This cover closes the top of a robotic mower that stands in sun and rain; 50,000 are needed a year. With x aft from 9 mm ahead of the front axle, y from the middle and z from the ground, it meets the lower body along a seam at z 119 (x -5), 142 (x 86), 122 (x 152), 160 (x 318), 172 (x 367) and 209 (x 467), on screw seats at (-52,0,118), (60,±33,166), (343,±185,174) and (419,±104,198). It carries a camera screwed at (98,±38) and (181,±44), 16 mm ultrasonic sensors in rubber rings at (59,0,197) and (197,±110,208), a stop button with 5 mm of travel at (368,0) above a circuit board, 3 mm rain electrodes at (261,±5.5), and two suspension brackets screwed at (-10,±43), (17,±14) and (44,±51), whose springs each push up with as much as 80 N at y ±101. It also holds the circuit board by screws at (306,±50) and (392,±46), a keypad with keys at (324,±47) and (295,±10), a satellite receiver screwed at (468,±35), and a lamp lens on each side from x 320 to 392; the camera's lead passes through at (137,0).

Sunlight decides the material: ASA, injection moulded with a 3 mm wall. The hardest load is at the nose. Each spring pushes 50 mm outside the bracket's outermost screw, so 80 N tips the bracket with 4 N m. Six ribs cross the nose, through and between the brackets' bosses, and tie left to right; they are 1.5 mm thick at the tip.

The stop button gets two sleeves, 38 mm apart and 31 mm long, so that it slides straight when pressed at its edge. Its well drains through a 4 mm spout that ends below the circuit board. Behind parts of the seam a lip hangs 4 mm down, lines up the two bodies and turns water away.

The sensors look in three directions, so their 19 mm holes are drilled after moulding, which saves three slides. The electrodes' holes are 0.08 mm under size for a press fit.

The model, in build123d:

```python
"""Shell."""

from bisect import bisect
from functools import cache
from math import acos, atan2, cos, hypot, radians, sin, tan
from build123d import *

FRONT_X = 9
WHEEL_R = 85
AXLE_Z = WHEEL_R
SPRING_TILT = 22
SPRING_Y = 101
SPRING_OFFSET = 26
BRACKET_RISE, BRACKET_RIM, BRACKET_FRONT, BRACKET_REAR = 62, 7, (-42, 54), (58, 67)  # x along the tilted plate, y
BRACKET_SCREWS = [(-10, 43), (44, 51), (17, 14)]  # the innermost holds the spring's overhang
BRACKET_BOSS_D, NOSE_RIB, NOSE_RIB_GAP = 7, 1.5, 1  # the ribs' thickness at the tip, and their room over the brackets
WALL = 3
RIDGE = [(-110, 99), (-85, 118), (-59, 134), (14, 170), (98, 200), (183, 222), (261, 239), (320, 246), (380, 248), (450, 244.5), (521, 236), (580, 224)]  # x, z along the middle
SPINE_RISE = [(-110, 22), (20, 25), (85, 24), (155, 15), (200, 8), (260, 1), (320, 0), (450, 0), (580, 0)]  # of the nose's spine over the dome
SPINE_HALF = [(-110, 38), (-60, 42), (60, 54), (180, 57), (300, 57), (580, 57)]
DOME_RADIUS = [(-110, 450), (60, 490), (170, 590), (244, 495), (320, 445), (450, 440), (580, 440)]  # across
SPINE_FLANK, CREASE_RADIUS = 36, 6
SEAM = [(-120, 106), (-5, 119, 200), (86, 142, 30), (152, 122, 40), (318, 160), (367, 172), (467, 209), (590, 216)]  # x, z of the seam with the lower body
NOSE_CORNERS = [(-88, 46, 110, 18), (80, 71, 140, 22), (164, 248, 125, 20)]  # x, y, z and radius at the seam
TAIL_CORNERS = [(467, 73, 209, 8), (552, 37, 214, 10)]
WING_CORNER, POST_CORNER, ARCH_CORNER = (367, 233, 172, 5), (318, 237, 160, 4), (345, 92, 167, 8)
SHELL_CORNERS, SHELL_LEANS = [*NOSE_CORNERS, WING_CORNER, *TAIL_CORNERS], [12, 8, 15, 20, 14, 14, 12]  # nose, its side, shoulder, flank, wing, tail's side, tail
WING_CREASE, WING_FALL = [(400, 56), (320, 221)], [(-0.3, 0.27), (0.5, 0.3), (1.25, 0.06)]  # behind this line the wing falls away, by so much along it
TAIL_FACET = [(400, 56, 244.5), (461, 69, 226), (550, 29, 228)]  # three points of the chamfer along the tail
SENSOR_HOLE = 19
SENSOR_TILT = 4
NOSE_SENSOR, SIDE_SENSOR, SIDE_SENSOR_TURN = (59, 0, 197), (197, 110, 208), 22
NOSE_BLISTER = [(0, 16.5, 13), (16, 21, 12.5), (37, 23, 0)]  # distance behind the face, half width, height over the sensor's axis
SIDE_BLISTER = [(0, 16.5, 13), (20, 19, 13.5), (48, 15, 6)]
BLISTER_BLEND = 8
LAMP = [(320, 163.5, 1), (367, 175, 1), (392, 185, 1), (364, 188, 1), (323, 184, 1)]  # x, z
LAMP_DEPTH = 1.5
LAMP_WINDOW = (333, 353, 175, 181)
STOP = [(335, 19, 4), (378, 46, 4), (400, 32, 4)]
STOP_X = 368
STOP_POST_Y = 19
STOP_FLOOR = 238
STOP_TOP = 256
SLEEVE_D = 14
SLEEVE_LOW = 216
SLEEVE_HIGH = 247
PLUNGER_D = 10.4
SPOUT_X, SPOUT_END = 387, 210  # drains the stop button's well past the key board
LIP = 4
LIP_THICK = 1.4
LIP_RUNS = [(88, 305), (475, 560)]
KEYPAD = [(283, 22, 12), (307, 37, 12), (311, 62, 12), (338, 62, 12), (338, 35, 12), (309, 20, 8)]
KEYS = [(324, 47, 22), (295, 10, 17)]  # x, y, diameter
KEYPAD_DEPTH = 1.5
KEY_RIM = 5
RAIN_X = 261
RAIN_Y = 5.5
RAIN_FLOOR = 235
RAIN_PIN_D = 3
KEY_BOARD_Z = 226
KEY_BOARD_SCREWS = [(306, 50), (392, 46)]
RTK_X, RTK_Z, RTK_SPAN = 468, 226, 35
BODY_SCREWS = [(-52, 0, 118), (60, 33, 166), (343, 185, 174), (419, 104, 198)]  # x, y and z at which the shell stands on the lower body
FLOOR_Z = 62
BODY_CORNERS, BODY_LEANS = [*NOSE_CORNERS, POST_CORNER, ARCH_CORNER, *TAIL_CORNERS], [-6, -5, -1, -1, -1, -6, -4, -9]
BUSH_HOLE = 10
BASE_SCREWS = [(98, 38), (181, 44)]
CAMERA_LEAD_X = 137
DISC_X = 224
BOARD_THICK = 1.6
PILOT = {2.9: 2.3, 3.5: 2.8, 4.2: 3.5}  # holes for thread-forming screws
CUT = Mode.SUBTRACT
UP = (0, 0, 1)
DOWN = (0, 0, -1)
SIDES = (-1, 1)


def slope(angle):
    return tan(radians(angle))


def both(points):
    """Each point, left and right of the middle."""
    return [(x, side * y, *rest) for x, y, *rest in points for side in (SIDES if y else (1,))]


def ring_of(count, radius, start=0):
    return [(radius * cos(radians(start + 360 * k / count)), radius * sin(radians(start + 360 * k / count))) for k in range(count)]


def post(at, d, length, draft=0, way=UP):
    """A round post, pin or bore of diameter d at its foot, which narrows by the draft."""
    plane = Plane(at, z_dir=way)
    return Solid.make_cone(d / 2, d / 2 - length * slope(draft), length, plane) if draft else Solid.make_cylinder(d / 2, length, plane)


def pilot(at, screw, depth, way=UP):
    """The cored hole in which a screw forms its thread."""
    return post(at, PILOT[screw], depth, 0.6, way)


def block(x0, x1, y0, y1, z0, z1):
    return Solid.make_box(abs(x1 - x0), abs(y1 - y0), abs(z1 - z0), Plane((min(x0, x1), min(y0, y1), min(z0, z1))))


def outline(corners):
    """A face in XY through corners (x, y) or (x, y, radius)."""
    path = []
    for before, here, after in zip(corners[-1:] + corners[:-1], corners, corners[1:] + corners[:1]):
        at, r = Vector(*here[:2]), here[2] if len(here) > 2 else 0
        back, on = (Vector(*before[:2]) - at).normalized(), (Vector(*after[:2]) - at).normalized()
        half = radians(back.get_angle(on)) / 2
        path.append([at + back * (r / tan(half)), at + (back + on).normalized() * (r / sin(half) - r), at + on * (r / tan(half))] if r else [at])
    edges = []
    for bend, following in zip(path, path[1:] + path[:1]):
        edges += [Edge.make_three_point_arc(*bend)] if len(bend) > 1 else []
        edges.append(Edge.make_line(bend[-1], following[0]))
    return Face(Wire(edges))


def inset(corners, by):
    """The corners of an outline whose sides have moved inward, all alike or each by its own amount."""
    count = len(corners)
    by = by if isinstance(by, (list, tuple)) else [by] * count
    turn = 1 if sum(a[0] * b[1] - a[1] * b[0] for a, b in zip(corners, corners[1:] + corners[:1])) > 0 else -1
    lines = []
    for a, b, move in zip(corners, corners[1:] + corners[:1], by):
        run = hypot(b[0] - a[0], b[1] - a[1])
        nx, ny = -turn * (b[1] - a[1]) / run, turn * (b[0] - a[0]) / run
        lines.append((nx, ny, nx * a[0] + ny * a[1] + move))
    moved = []
    for k, corner in enumerate(corners):
        (ax, ay, ad), (bx, by_, bd) = lines[k - 1], lines[k]
        cross, r = ax * by_ - ay * bx, corner[2] if len(corner) > 2 else 0
        shrink = min(by[k - 1], by[k], key=abs) * (1 if cross * turn > 0 else -1)
        moved.append(((ad * by_ - ay * bd) / cross, (ax * bd - ad * bx) / cross, r and max(r - shrink, 0.5)))
    return moved


def mirrored(half):
    """The whole outline from its corners on the side of positive second coordinate."""
    return [*half, *[(x, -y, *rest) for x, y, *rest in half[::-1] if y]]


def oblong(x0, x1, y0, y1, r=0):
    return [(x0, y0, r), (x1, y0, r), (x1, y1, r), (x0, y1, r)]


def prism(corners, start, end, draft=0, on=Plane.XY):
    """The outline carried from one level of a plane to another, narrowing by the draft on the way."""
    first = on * Pos(0, 0, start) * outline(corners)
    if not draft:
        return Solid.extrude(first, on.z_dir * (end - start))
    rise = abs(end - start)
    last = outline(inset(corners, [rise * slope(a) for a in draft] if isinstance(draft, (list, tuple)) else rise * slope(draft)))
    return Solid.make_loft([first.outer_wire(), (on * Pos(0, 0, end) * last).outer_wire()], ruled=True)


def pair(shape):
    return [shape, shape.mirror(Plane.XZ)]


def between(table, x):
    """The value of a table at x, on a smooth curve through its rows."""
    k = min(max(bisect([row[0] for row in table], x) - 1, 0), len(table) - 2)

    def rate(i):
        a, b = table[max(i - 1, 0)], table[min(i + 1, len(table) - 1)]
        return (b[1] - a[1]) / (b[0] - a[0])

    step = table[k + 1][0] - table[k][0]
    t = (x - table[k][0]) / step
    return (1 + 2 * t) * (1 - t) ** 2 * table[k][1] + t * t * (3 - 2 * t) * table[k + 1][1] + step * t * (1 - t) * ((1 - t) * rate(k) - t * rate(k + 1))


def walled(corners, leans, wall, bottom, top):
    """A body of flat walls through the corners (x, y, z, radius) of one side, each leaning inward by its angle, less a wall's thickness."""
    ring, leans = mirrored(corners), [*leans[1:], *leans[-2::-1]]
    planes = []
    for a, b, lean in zip(ring, ring[1:] + ring[:1], leans):
        heading = atan2(b[1] - a[1], b[0] - a[0]) + acos(-slope(lean) * (b[2] - a[2]) / hypot(b[0] - a[0], b[1] - a[1]))
        nx, ny = cos(heading), sin(heading)
        planes.append((nx, ny, slope(lean), nx * a[0] + ny * a[1] + slope(lean) * a[2] - wall / cos(radians(lean))))

    def level(z):
        points = []
        for k, corner in enumerate(ring):
            (ax, ay, at, ad), (bx, by, bt, bd) = planes[k - 1], planes[k]
            ad, bd, cross = ad - at * z, bd - bt * z, ax * by - ay * bx
            points.append(((ad * by - ay * bd) / cross, (ax * bd - ad * bx) / cross, max(corner[3] + (wall if cross > 0 else -wall), 1)))
        return (Pos(0, 0, z) * outline(points)).outer_wire()

    return Solid.make_loft([level(bottom), level(top)], ruled=True)


def crown(x, y):
    """The height of the shell's top."""
    t = min(max((abs(y) - between(SPINE_HALF, x)) / SPINE_FLANK, 0), 1)
    return between(RIDGE, x) - y * y / (2 * between(DOME_RADIUS, x)) - between(SPINE_RISE, x) * t ** 3 * (10 - 15 * t + 6 * t * t)


def tail_facet():
    a, b, c = map(Vector, TAIL_FACET)
    return Plane(a, z_dir=(c - a).cross(b - a))


def wing_crease(t):
    """A point of the crease across the wing, from its root (0) to the lamp (1), and the way in which the wing falls from it."""
    (x0, y0), (x1, y1) = WING_CREASE
    x, y = x0 + t * (x1 - x0), y0 + t * (y1 - y0)
    return Vector(x, y, crown(x, y)), Vector(y1 - y0, x0 - x1).normalized() - Vector(0, 0, between(WING_FALL, t))


def over_wing(wall):
    """All that lies above the facets of the wing and the tail."""
    def section(behind):
        a, b, c = (at + fall * behind - Vector(0, 0, 1.12 * wall) for at, fall in (wing_crease(t) for t, _ in WING_FALL))
        corners = [c, Vector(c.X, c.Y, 320), Vector(a.X, a.Y, 320), a]
        return Wire([Edge.make_spline([a, b, c]), *(Edge.make_line(p, q) for p, q in zip(corners, corners[1:]))])

    room = Solid.make_loft([section(-25), section(100)], ruled=True) + block(TAIL_CORNERS[0][0] + 8, 600, 5, 90, 150, 290)
    return room & prism(oblong(-400, 400, -400, 400), -wall, 300, on=tail_facet()) & block(280, 590, 8, 300, 100, 280)


def ceiling(x, y):
    """The height of the shell's inside."""
    root, end, tail = wing_crease(0)[0], wing_crease(1)[0], tail_facet()
    run, here = Vector(end.X - root.X, end.Y - root.Y), Vector(x - root.X, abs(y) - root.Y)
    at, fall = wing_crease(here.dot(run) / run.dot(run))
    edge = tail.origin.Z - (tail.z_dir.X * (x - tail.origin.X) + tail.z_dir.Y * (abs(y) - tail.origin.Y)) / tail.z_dir.Z
    return min(crown(x, y), max(at.Z + here.dot(fall) * fall.Z, edge)) - WALL


def hanging(x, y, z, d):
    """A boss from a height up into the shell's wall."""
    normal = Vector(ceiling(x - 2, y) - ceiling(x + 2, y), ceiling(x, y - 2) - ceiling(x, y + 2), 4)
    return post((x, y, z), d, ceiling(x, y) + 6 - z, -0.7) - post((x, y, ceiling(x, y) + 1.3), 30, 12, way=normal)


@cache
def dome(wall=0):
    """All that lies under the shell's top, less a wall's thickness."""
    ball = [(wall * sin(radians(tilt)) * dx, wall * sin(radians(tilt)) * dy, wall * cos(radians(tilt)))
            for tilt in range(0, 65, 8) for dx, dy in ring_of(12, 1)] if wall else [(0, 0, 0)]

    def across(x):
        half = between(SPINE_HALF, x)
        right = [half * 0.45, half * 0.8, *(half + SPINE_FLANK * k / 6 for k in range(8)), half + SPINE_FLANK + 20, 145, 185, 230, 275]
        return [-y for y in right[::-1]] + [0] + right

    sections = []
    for x in range(-105, 576, 34):
        top = [(x, y, min(crown(x + dx, y + dy) - dz for dx, dy, dz in ball)) for y in across(x)]
        foot = [top[-1], (x, top[-1][1], -60), (x, top[0][1], -60), top[0]]
        sections.append(Wire([Edge.make_spline(top, parameters=across(DISC_X)), *(Edge.make_line(a, b) for a, b in zip(foot, foot[1:]))]))
    return Solid.make_loft(sections)


def under_crown(lift):
    return Pos(0, 0, lift) * dome()


def under_seam(lift=0):
    return prism([*[(x, z + lift, *r) for x, z, *r in SEAM], (SEAM[-1][0], -100), (SEAM[0][0], -100)], -300, 300, on=Plane.XZ)


def skirt(wall):
    return walled(SHELL_CORNERS, SHELL_LEANS, wall, 92, 252)


def sensor_faces():
    """The face of each ultrasonic sensor, with z looking out, and the rows of its blister."""
    x, y, z = SIDE_SENSOR
    spots = [(NOSE_SENSOR, 180, NOSE_BLISTER), *(((x, side * y, z), side * (90 + SIDE_SENSOR_TURN), SIDE_BLISTER) for side in SIDES)]
    return [(Plane(at, (-sin(radians(turn)), cos(radians(turn)), 0), (cos(radians(turn)), sin(radians(turn)), slope(SENSOR_TILT))), rows)
            for at, turn, rows in spots]


def blister(face, rows, wall):
    """The hood behind a sensor and the scoop before it."""
    def oval(behind, half, height, middle):
        return Wire(face * Pos(0, middle, -behind) * Rot(0, 0, 90) * Edge.make_ellipse(height, half))

    sunk = 17
    cowl = Solid.make_loft([oval(max(behind, wall), half - wall, max(top + sunk, half + 1) - wall, min(top - half - 1, -sunk)) for behind, half, top in rows])
    scoop = Solid.make_loft([oval(behind, half + wall, sunk + 11.2 + wall, sunk) for behind, half in ((wall, 17.5), (-40, 21))], ruled=True)
    return cowl, scoop


def stop_well(wall):
    return prism(inset(mirrored(STOP), -1 - wall), STOP_FLOOR - wall, STOP_TOP + 4, -20)


def rain_well(wall):
    return prism(inset(oblong(RAIN_X - 5, RAIN_X + 5, -11, 11, 2), -wall), RAIN_FLOOR - wall, RAIN_FLOOR + 12, -20)


@cache
def hood(wall=0):
    """The shell as one solid that runs on below the seam, less a wall's thickness."""
    body = skirt(wall) & dome(wall)
    top = max((face for face in body.faces() if face.center().Z > 150), key=lambda face: face.area)
    body = body.fillet(CREASE_RADIUS - wall, top.edges())
    body -= pair(over_wing(wall))
    for face, rows in sensor_faces():
        cowl, scoop = blister(face, rows, wall)
        joined = body + cowl
        if not wall:
            joined = joined.fillet(BLISTER_BLEND, [edge for edge in new_edges(body, cowl, combined=joined) if face.to_local_coords(edge @ 0.5).Z < -1])
        body = joined - scoop
    return body - stop_well(wall) - rain_well(wall)


def lamp_seat(gap=0):
    return prism(inset(LAMP, gap), -300, -150, on=Plane.XZ) - skirt(LAMP_DEPTH)


def spring_plane(side=1, rise=0):
    """Square to a suspension spring, on its axis."""
    return Plane((Pos(FRONT_X, 0, AXLE_Z) * Rot(0, -SPRING_TILT, 0) * Pos(SPRING_OFFSET, side * SPRING_Y, rise)))


def bracket_top(x):
    plate = spring_plane(1, BRACKET_RISE).origin
    return plate.Z + (x - plate.X) * slope(SPRING_TILT)


def bracket_slot():
    return spring_plane(1, BRACKET_RISE).location * block(BRACKET_FRONT[0] - 0.5, BRACKET_REAR[0] + 0.5,
                                                          35 - SPRING_Y, 200, -BRACKET_RIM - 0.3, 0.3) - skirt(WALL + 0.3)


def lamp_window():
    x0, x1, z0, z1 = LAMP_WINDOW
    return block(x0, x1, 215, 245, z0, z1) - skirt(WALL + 0.3)


def sensor_holes():
    return [post(face.origin + face.z_dir * 0.5, SENSOR_HOLE, WALL + 0.6, way=-face.z_dir) for face, _ in sensor_faces()]


def shell_bosses():
    """x, y, height of the lower end and screw of each boss that hangs inside."""
    return [*((x, y, z, 4.2) for x, y, z in both(BODY_SCREWS)),
            *((x, y, KEY_BOARD_Z + BOARD_THICK, 2.9) for x, y in both(KEY_BOARD_SCREWS)),
            *((RTK_X, side * RTK_SPAN, RTK_Z + 2, 2.9) for side in SIDES)]


def stop_guides(play, top=SLEEVE_HIGH):
    """The stop button's two plungers, or with play their bores."""
    return [post((STOP_X, side * STOP_POST_Y, SLEEVE_LOW), PLUNGER_D + play, top - SLEEVE_LOW, 0.6) for side in SIDES]


def lead_seat():
    return CAMERA_LEAD_X, 0, crown(CAMERA_LEAD_X, 0) - WALL / 2 - 7


def seam_lip():
    """Hangs inside the lower body's wall, lines up the seam and turns water down."""
    band = tub(WALL + 0.3) - walled(BODY_CORNERS, [1] * len(BODY_LEANS), WALL + 0.3 + LIP_THICK, 92, 252)
    band = (band & skirt(WALL - 0.6)) - under_seam(-LIP)
    return [band & prism(oblong(x0, x1, -280, 280), 226, 100, 0.6) for x0, x1 in LIP_RUNS]


def lead_collar(d):
    """Round the camera's lead, above and below the shell's wall."""
    middle = crown(CAMERA_LEAD_X, 0) - WALL / 2
    return [post((CAMERA_LEAD_X, 0, middle), d, 7, 0.6, way) for way in (UP, DOWN)]


def nose_ribs():
    """Carry the springs' overhang across the nose: through the brackets' outer bosses, along both flanks of the inner ones, and between."""
    front, rear, inner = (x for x, _ in BRACKET_SCREWS)
    ahead, behind = (inner + side * BRACKET_BOSS_D / 2 for side in SIDES)
    room = skirt(WALL - 1) & under_crown(-WALL / 2)
    return [prism(oblong(x - NOSE_RIB / 2, x + NOSE_RIB / 2, -70, 70), bracket_top(x) + NOSE_RIB_GAP, crown(x, 0), -0.6) & room
            for x in (front, (front + ahead) / 2, ahead, behind, (behind + rear) / 2, rear)]


def tub(wall):
    return walled(BODY_CORNERS, BODY_LEANS, wall, FLOOR_Z + wall, 225 + wall)


drilled = True

plate = spring_plane(1, BRACKET_RISE)
with BuildPart() as shell:
    add(hood())
    add(hood(WALL), mode=CUT)
    add(under_seam(), mode=CUT)
    add([*pair(bracket_slot()), *pair(lamp_seat()), prism(mirrored(KEYPAD), 200, 260) - under_crown(-KEYPAD_DEPTH)], mode=CUT)
    add(pair(lamp_window()), mode=CUT)
    add(seam_lip())
    # bosses
    bosses = [hanging(x, y, z, 2 * screw) for x, y, z, screw in shell_bosses()]
    bosses += [hanging(x, y, bracket_top(x) - 4, BRACKET_BOSS_D) - prism(oblong(-90, 90, -200, 0), -30, 0, on=plate) for x, y in both(BRACKET_SCREWS)]
    bosses += [hanging(x, y, crown(x, y) - 14, 7) for x, y in both(BASE_SCREWS)]
    bosses += [post((STOP_X, side * STOP_POST_Y, STOP_FLOOR - 1), SLEEVE_D + 0.4, abs(end - STOP_FLOOR + 1), 0.6, way)
               for side in SIDES for end, way in ((SLEEVE_HIGH, UP), (SLEEVE_LOW, DOWN))]
    bosses += [post((SPOUT_X, 0, STOP_FLOOR - 1), 7, STOP_FLOOR - 1 - SPOUT_END, 0.6, DOWN), *lead_collar(BUSH_HOLE + 4.6)]
    add([*bosses, *(post((RAIN_X, side * RAIN_Y, RAIN_FLOOR - 1), 6.5, 6, 1, DOWN) for side in SIDES)])
    add(nose_ribs())
    holes = [pilot((x, y, z), screw, ceiling(x, y) - z - 1) for x, y, z, screw in shell_bosses()]
    holes += [pilot((x, y, bracket_top(x) - 4), 3.5, ceiling(x, y) - bracket_top(x) + 3.5) for x, y in both(BRACKET_SCREWS)]
    holes += [pilot((x, y, crown(x, y) + 2), 3.5, 14, DOWN) for x, y in both(BASE_SCREWS)]
    holes += [post((x, y, STOP_FLOOR - 8), d - KEY_RIM, 25) for x, y, d in both(KEYS)]
    holes += [post((RAIN_X, side * RAIN_Y, RAIN_FLOOR + 1), RAIN_PIN_D - 0.08, 10, way=DOWN) for side in SIDES]
    holes += stop_guides(0.3)
    holes.append(post((SPOUT_X, 0, STOP_FLOOR + 1), 4, STOP_FLOOR + 2 - SPOUT_END, 0.6, DOWN))
    holes.append(post(lead_seat(), BUSH_HOLE, 15, -0.6))
    add([*holes, post((STOP_X, 0, STOP_FLOOR + 0.5), 13, 1.5, way=DOWN)], mode=CUT)  # the stop spring's seat
    if drilled:
        add(sensor_holes(), mode=CUT)

result = shell.part
```
